In a dispensing head, this part links two guide blocks, a ball nut and the slide that bears the needles.

Datum: the blocks' mounting face, midway between them; x to the right seen from the front, y forward, z up.

- Blocks at z ±21.5, each with M3 threads 25 across by 20 up.
- Nut: axis upright at y 23; body 24 mm, flange 40 with flats 30 apart at front and rear, 8 thick, 40 long in all. Four M4 screws on a 32 mm circle, 30° either side of the x axis.
- Slide: rear face at y 43; M4 screws at x ±22.5, z -1 and -35; 4 mm dowels at x ±22.5, z -18.
- Sensor flag: M3 screws from behind at x 21, z ±5.
- Travel ±50. Rubber pads, x ±25 and y 0.5 to 7.5, face it at z ±95.5; it must meet them squarely, 2 to 3 mm past its travel.
- Screw force up to 340 N; 5 kg hangs at y 169.
- 300 a year.

Three mating faces must stay true to each other, so I mill the carrier from one 6061 block, 56 x 43 x 86 mm, in three set-ups. The 86 mm length brings its ends to the pads 2.5 mm past the travel.

A base 7.8 mm thick spans both blocks and leaves 4.5 mm under the sunk M3 heads. It stops 0.2 mm short of the nut flange's flat and meets each pad over its whole face. The nut holds up the 5 kg load from 169 - 23 = 146 mm behind it, which makes 49 × 0.146 = 7.2 N·m, or 166 N on blocks 43 mm apart.

The nut sits on a bridge 14 mm thick, enough for 9 mm of M4 thread. Above it the front is cut away for the flange. Below, a pocket 36 mm wide clears the nut's body and lets a key reach the lower block screws. The two 10 mm cheeks beside it carry the slide's lower screws and its dowels.

CAD program (OpenSCAD, mm):

```openscad
// Z carrier. Joins the blocks, the ball nut and the slide.
// Here y runs backward, and the blocks' mounting face lies at y -16; x and z are as in the brief.

$fn = 96;
eps = 0.01;

SIDES = [-1, 1];
PITCH = [[3, 0.5], [4, 0.7], [5, 0.8], [6, 1], [8, 1.25]];
CORE = [[3, 2.5], [4, 3.3], [5, 4.2], [6, 5], [8, 6.8]];
CLEAR = [[3, 3.4], [4, 4.5], [5, 5.5], [6, 6.6], [8, 9]];
COUNTERBORE = [[3, 6], [4, 8], [5, 10], [6, 11.5], [8, 14.5]];
LEAD_IN = 0.4;
PRESS = 0.02;
HEAD_PIN = [4, 12];

BLOCK_TOP = 16;
BLOCK_HOLES = [10, 12.5];
BLOCK_GRIP = 4.5;
FLAG_T = 1;
Z_BLOCKS = 21.5;
Z_FLAG = 29.5;
SCREW_Y = -39;
CARRIER_W = 56;
CARRIER_L = 86;
CARRIER_FRONT = -59;
CARRIER_BASE = -23.8;
BRIDGE = 7.5;
NUT_D = 24;
NUT_FLANGE_T = 8;
NUT_AT = [0, SCREW_Y, BRIDGE];
NUT_HOLES = [16 * cos(30), 16 * sin(30)];
SLIDE_GRIP = 11.5;
SLIDE_ROW = 22.5;

// x down, y to the right, z to the front
module z_axis() {
    rotate([90, 90, 0]) children();
}

module front() {
    rotate([90, 0, 0]) children();
}

module pairs(p) {
    for (i = SIDES, j = SIDES)
        translate([i * p[0], j * p[1], 0]) children();
}

module block(x0, x1, y0, y1, z0, z1) {
    translate([x0, y0, z0]) cube([x1 - x0, y1 - y0, z1 - z0]);
}

// A rectangle about the z axis, with corners of radius r, from z0 to z1.
module slab(w, d, z0, z1, r) {
    translate([0, 0, z0])
        linear_extrude(z1 - z0)
            offset(r = r) square([w - 2 * r, d - 2 * r], center = true);
}

module drill(d, z0, z1) {
    translate([0, 0, z0]) cylinder(d = d, h = z1 - z0);
}

// A 90 degree cone, d across at z 0.
module sink(d, depth) {
    translate([0, 0, -depth - eps])
        cylinder(r1 = d / 2 - depth - eps, r2 = d / 2 + eps, h = depth + 2 * eps);
}

// A hole for a screw that bears at z 0, in a counterbore.
module clearance(size, grip, sunk) {
    drill(lookup(size, CLEAR), -grip - eps, eps);
    drill(lookup(size, COUNTERBORE), 0, sunk);
}

// A thread that begins grip under the screw's head; its tapping hole is three pitches deeper.
module tapped(size, grip, depth) {
    drill(size, -grip - depth, -grip + eps);
    drill(lookup(size, CORE), -grip - depth - 3 * lookup(size, PITCH), -grip - depth + eps);
}

// Reamed from the joint's face back into the piece that keeps the dowel, and drilled deeper than reamed.
module dowel_hole(pin) {
    reamed = pin[1] / 2 + 1;
    drill(pin[0] - PRESS, -reamed, eps);
    drill(pin[0] - 0.2, -reamed - 1.5, -reamed + eps);
}

difference() {
    block(-CARRIER_W / 2, CARRIER_W / 2, CARRIER_FRONT, -BLOCK_TOP, -CARRIER_L / 2, CARRIER_L / 2);
    block(-CARRIER_W / 2 - eps, CARRIER_W / 2 + eps, CARRIER_FRONT - eps, CARRIER_BASE, BRIDGE, CARRIER_L / 2 + eps);
    translate([0, 0, -BRIDGE + 1 - CARRIER_L / 2])
        front() slab(36, CARRIER_L, -CARRIER_BASE, -CARRIER_FRONT + eps, 5.5);

    // Block screws
    z_axis()
        for (s = SIDES)
            translate([s * Z_BLOCKS, 0, BLOCK_TOP + BLOCK_GRIP])
                pairs(BLOCK_HOLES) clearance(3, BLOCK_GRIP, 4);

    // Ball nut
    translate(NUT_AT) {
        drill(NUT_D + 0.05, -2 * BRIDGE, eps);
        sink(NUT_D + 0.05 + 2 * LEAD_IN, LEAD_IN);
        translate([0, 0, NUT_FLANGE_T])
            pairs(NUT_HOLES) tapped(4, NUT_FLANGE_T, 9);
    }

    // Slide screws and dowels
    for (s = SIDES) {
        for (z = [-1, -35])
            translate([s * SLIDE_ROW, CARRIER_FRONT - SLIDE_GRIP, z])
                front() tapped(4, SLIDE_GRIP, 10);
        translate([s * SLIDE_ROW, CARRIER_FRONT, -18])
            front() dowel_hole(HEAD_PIN);
    }

    // Flag screws
    z_axis()
        for (s = SIDES)
            translate([s * 5, Z_FLAG - 8.5, BLOCK_TOP - FLAG_T])
                rotate([180, 0, 0]) tapped(3, FLAG_T, 7);
}
```
